A surface-swimming robot keeps its electronics in a waterproof package. This part is its upper half and carries every fitting on the robot's back. Sizes in mm: x aft from the nose, z up from the keel.

- Lower half: a flat rim 2.4 wide at z = 42.5, from x = 18 to 121. The seam must be sealed, and later opened, from outside.
- Outer shell, which the package must fit inside: outside as in the program's HULL_ROWS (x, half width, bottom, top), wall 1.5; openings on the centreline of 32.1 x 12.6 at x = 103.25 and 24.6 x 9.6 at x = 71.
- Antenna jack at x = 113: thread 6.35, hexagon 8, its rear end to be potted.
- Push switch at x = 93.5: bush 5, case 8 x 8.
- M3 leak-test plug at x = 102.5.
- Six-pin header, 20.5 x 3.4, at x = 71, leaning 28° to starboard.
- Waterline near z = 57; fittings seal above it.
- A 20 N side knock 30 above the antenna's seat.
- Five a year.

I print it in tough resin with the supports inside, so the top stays smooth for the seals, and paint it. The walls are 1 mm.

A skirt 0.9 mm thick stands dry on the inner edge of the rim. Outside it a groove 1 mm high and 1.8 mm deep runs all round for silicone. A blade laid on the rim cuts the whole bead and stops on the skirt. Eight nibs reach 1.5 mm down inside the rim and centre the lid with 0.1 mm to spare.

The fittings stand on two raised blocks that pass the shell's openings with 0.3 mm all round. The rear one tops out at z = 63, clear of the water. Under its 2.4 mm deck, 8.4 mm pockets key the jack's hexagon and the switch's case, so neither turns when its nut is tightened. The jack's pocket runs down into a cup for potting.

The header sits in a leaning recess, with a hole for each pin. The antenna knock puts 20 × 30 = 600 N mm into the deck, which I want to test.

The model, in FreeCAD:

```python
"""Lid. Upper half of the package. Its deck and plinth stand through the shells and carry all that is on the back.

Its skirt stands dry on the tub's rim, centred by eight nibs, and leaves a groove all round that is filled with silicone from outside."""

import math
import FreeCAD as App
import Part
from FreeCAD import Vector

HULL_ROWS = [
    (0, 0, 38, 38),
    (4, 5.6, 33, 43.5),
    (16, 11, 28, 48.5),
    (36, 17.5, 20, 54),
    (52, 22, 13, 56.5),
    (68, 24, 9, 59),
    (84, 25, 5.5, 61.5),
    (97, 23.4, 4, 63),
    (112, 17, 2.5, 64.5),
    (130, 11.5, 0.5, 65),
    (149, 10, 0, 65),
]
NOSE_R, LOFT_SECTIONS = 5, 30
FIT = 0.1
LEAD_IN = 0.4
PACK_INSET = 1.9
PACK_WALL = 1
PACK_FRONT, PACK_REAR = 18, 121
SPLIT_Z = 42.5
RIM_W = 2.4
BEAD_W, BEAD_H = 1.8, 1  # the groove between tub and lid, open to the outside, that takes the silicone
SKIRT_T = 0.9  # the lid's skirt behind it, which stands on the rim
NIB_D, NIB_L, NIB_BOSS_D = 2, 1.5, 3  # the nibs under the skirt that centre the lid
NIBS = [(21.5, 4.8), (45, 12), (92, 16), (117, 5)]  # x and y, on both sides; each bears on the nearest part of the rim
DECK_Z, DECK_W, TURRET_R = 63, 12, 3
DECK_T, DECK_FOOT, PLINTH_FOOT = 2.4, 58.5, 55
DECK_POCKET = 8.4  # keys the jack's hexagon and the switch's case
ANTENNA_X, PLUG_X, SWITCH_X = 113, 102.5, 93.5
SMA_HOLE = 6.5
JACK_CUP_Z = 53.8  # the mouth of the cup under the deck in which the jack's tail is potted
SWITCH_H = 7
SWITCH_D = 5
PLINTH_X, PLINTH_L, PLINTH_W, PLINTH_Z = 71, 24, 9, 60.5
HEADER_Y, HEADER_Z, HEADER_LEAN = -0.8, 58.6, 28
HEADER_L = 20.5
HEADER_W = 3.4
HEADER_H = 8.8
HEADER_KEY = 4
HEADER_END = 1  # the rear end wall
HEADER_PITCH, HEADER_PIN = 2.54, 0.64
HEADER_TAIL = 8  # 3.4 of it stand free under the plinth, for the lead's joint
HEADER_PIN_XS = [(HEADER_KEY - HEADER_END) / 2 + (k - 2.5) * HEADER_PITCH for k in range(6)]
HEADER_PIN_Y = -0.9
M3 = 3
INSERT_L, INSERT_WALL = 4, 0.5  # brass thread inserts, bonded into the prints
FAR = 300
HEADER_AT = App.Placement(Vector(PLINTH_X, HEADER_Y, HEADER_Z), App.Rotation(Vector(1, 0, 0), -HEADER_LEAN))


def oval(x, half, low, high):
    """An elliptical outline across X, as its upper and its lower half."""
    middle, rise, step = (low + high) / 2, (high - low) / 2, math.pi / 8
    reach = 3 / (2 + math.cos(step))  # puts the cubic spline's knots on the ellipse
    end = reach * math.sin(step) / 3
    poles = [(1, 0), (1, end)]
    poles += [(reach * math.cos(k * step), reach * math.sin(k * step)) for k in range(1, 8)]
    poles += [(-1, end), (-1, 0)]
    edges = []
    for way in (1, -1):
        curve = Part.BSplineCurve()
        curve.buildFromPolesMultsKnots(
            [Vector(x, way * half * u, middle + way * rise * v) for u, v in poles],
            [4] + [1] * 7 + [4],
            [k * step for k in range(9)],
            False,
            3,
        )
        edges.append(curve.toShape())
    return Part.Wire(edges)


def lofted(rows):
    """A smooth body through rows of x, half width, bottom and top."""
    return Part.makeLoft([oval(*row) for row in rows], True, False, False, 8)


def hull_body(inset=0):
    """The closed hull, its surface moved inward by inset. Its three sizes are faired over the root of x, which rounds the nose."""
    fairing = Part.BSplineCurve()
    fairing.interpolate(Points=[Vector(*row[1:]) for row in HULL_ROWS], Parameters=[math.sqrt(row[0]) for row in HULL_ROWS])
    run = math.sqrt((HULL_ROWS[-1][0] + NOSE_R) ** 2 - NOSE_R**2)
    rows = []
    for k in range(LOFT_SECTIONS):
        x = math.hypot(run * (k + 0.3) / (LOFT_SECTIONS - 0.7), NOSE_R) - NOSE_R  # even steps along the skin
        sizes, rates = fairing.getD1(math.sqrt(x))
        slopes = [rate / (2 * math.sqrt(x)) for rate in rates]
        shift = inset * math.sin(math.atan((2 * slopes[0] - slopes[1] + slopes[2]) / 4))
        rows.append((x + shift, *(size + slope * shift + way * inset * math.hypot(1, slope) for size, slope, way in zip(sizes, slopes, (-1, 1, -1)))))
    return lofted(rows)


def slab(x0=-FAR, x1=FAR, y0=-FAR, y1=FAR, z0=-FAR, z1=FAR):
    return Part.makeBox(x1 - x0, y1 - y0, z1 - z0, Vector(x0, y0, z0))


def turret(x, length, width, foot, top):
    """A block with rounded corners and a chamfered top."""
    block = Part.makeBox(length, width, top - foot, Vector(x - length / 2, -width / 2, foot))
    block = block.makeFillet(TURRET_R, [e for e in block.Edges if abs(e.CenterOfMass.z - (foot + top) / 2) < 0.001])
    return block.makeChamfer(0.6, [e for e in block.Edges if e.CenterOfMass.z > top - 0.001])


def hexagon(x, radius, low, high):
    """A hexagonal prism, its radius taken to the flats."""
    corner = radius / math.cos(math.pi / 6)
    points = [Vector(x + corner * math.cos(k * math.pi / 3), corner * math.sin(k * math.pi / 3), low) for k in range(6)]
    return Part.Face(Part.makePolygon(points + points[:1])).extrude(Vector(0, 0, high - low))


def insert_seat(thread, below):
    """The pocket of a thread insert: a lead-in, a shoulder to stop on, and room for the screw below it."""
    radius = thread / 2 + INSERT_WALL + FIT
    seat = Part.makeCylinder(radius, INSERT_L, Vector(0, 0, -INSERT_L))
    return seat.multiFuse([
        Part.makeCone(radius, radius + 0.3, 0.3, Vector(0, 0, -0.3)),
        Part.makeCylinder(thread / 2 + 2 * FIT, INSERT_L + below, Vector(0, 0, -INSERT_L - below)),
    ]).removeSplitter()


def package_body(inset=0):
    """The package's outside, or with an inset a body that far inside it."""
    return hull_body(PACK_INSET + inset).common(slab(PACK_FRONT + inset, PACK_REAR - inset))


def rim_plan(inset):
    """The package's outline at its seam, that far inside it."""
    seam = Part.makePlane(2 * FAR, 2 * FAR, Vector(-FAR, -FAR, SPLIT_Z))
    return seam.common(package_body(inset)).Faces[0]


def band_round(plan, low, high):
    """All that lies outside a plan at the seam, between two heights."""
    core = plan.translated(Vector(0, 0, -SPLIT_Z)).extrude(Vector(0, 0, 2 * SPLIT_Z))
    return slab(z0=low, z1=high).cut(core)


def seam_groove():
    return band_round(rim_plan(BEAD_W), SPLIT_Z, SPLIT_Z + BEAD_H)


def nib_places():
    """Each nib stands FIT clear of the tub's rim."""
    rim, places = rim_plan(RIM_W).OuterWire, []
    for near in [Vector(x, side * y, SPLIT_Z) for x, y in NIBS for side in (1, -1)]:
        touch = rim.distToShape(Part.Vertex(near))[1][0][0]
        places.append(touch + (near - touch).normalize() * (NIB_D / 2 + FIT))
    return places


ledge = band_round(rim_plan(BEAD_W + SKIRT_T), SPLIT_Z - BEAD_H, SPLIT_Z + BEAD_H + SKIRT_T)
groove, nibs = seam_groove(), nib_places()
plug_seat = insert_seat(M3, DECK_Z - DECK_FOOT - INSERT_L)
room = package_body(PACK_WALL).cut(ledge)

deck = turret((SWITCH_X + ANTENNA_X) / 2, ANTENNA_X - SWITCH_X + DECK_W, DECK_W, DECK_FOOT, DECK_Z)
plinth = turret(PLINTH_X, PLINTH_L, PLINTH_W, PLINTH_FOOT, PLINTH_Z)
jack_cup = hexagon(ANTENNA_X, DECK_POCKET / 2 + SKIRT_T, JACK_CUP_Z, DECK_FOOT)

lid = package_body().cut(room).cut(slab(z1=SPLIT_Z)).cut(groove)
studs = []
for place in nibs:
    studs += [
        Part.makeCylinder(NIB_BOSS_D / 2, BEAD_H + SKIRT_T, place),
        Part.makeCylinder(NIB_D / 2, NIB_L - LEAD_IN, place - Vector(0, 0, NIB_L - LEAD_IN)),
        Part.makeCone(NIB_D / 2 - LEAD_IN, NIB_D / 2, LEAD_IN, place - Vector(0, 0, NIB_L)),
    ]
lid = lid.multiFuse(studs).removeSplitter()
lid = lid.multiFuse([deck.fuse(jack_cup).removeSplitter(), plinth]).removeSplitter()

pocket_z = DECK_Z - DECK_T
lid = lid.cut(Part.makeBox(DECK_POCKET, DECK_POCKET, SWITCH_H, Vector(SWITCH_X - DECK_POCKET / 2, -DECK_POCKET / 2, pocket_z - SWITCH_H)))
lid = lid.cut(hexagon(ANTENNA_X, DECK_POCKET / 2, pocket_z - SWITCH_H, pocket_z))
lid = lid.cut(Part.makeCylinder(SMA_HOLE / 2, DECK_T, Vector(ANTENNA_X, 0, pocket_z)))
lid = lid.cut(Part.makeCylinder(SWITCH_D / 2 + FIT, DECK_T, Vector(SWITCH_X, 0, pocket_z)))
lid = lid.cut(plug_seat.translated(Vector(PLUG_X, 0, DECK_Z)))

header_l, header_w = HEADER_L + 4 * FIT, HEADER_W + 4 * FIT
header = Part.makeBox(header_l, header_w, HEADER_H, Vector(-header_l / 2, -header_w / 2, 0))
lid = lid.cut(header.transformed(HEADER_AT.toMatrix()))
for x in HEADER_PIN_XS:
    pin = Part.makeCylinder(HEADER_PIN, HEADER_TAIL + 1, Vector(x, HEADER_PIN_Y, -HEADER_TAIL - 1))
    lid = lid.cut(pin.transformed(HEADER_AT.toMatrix()))  # each pin is potted in its hole

result = lid.removeSplitter()
Part.show(result)
```
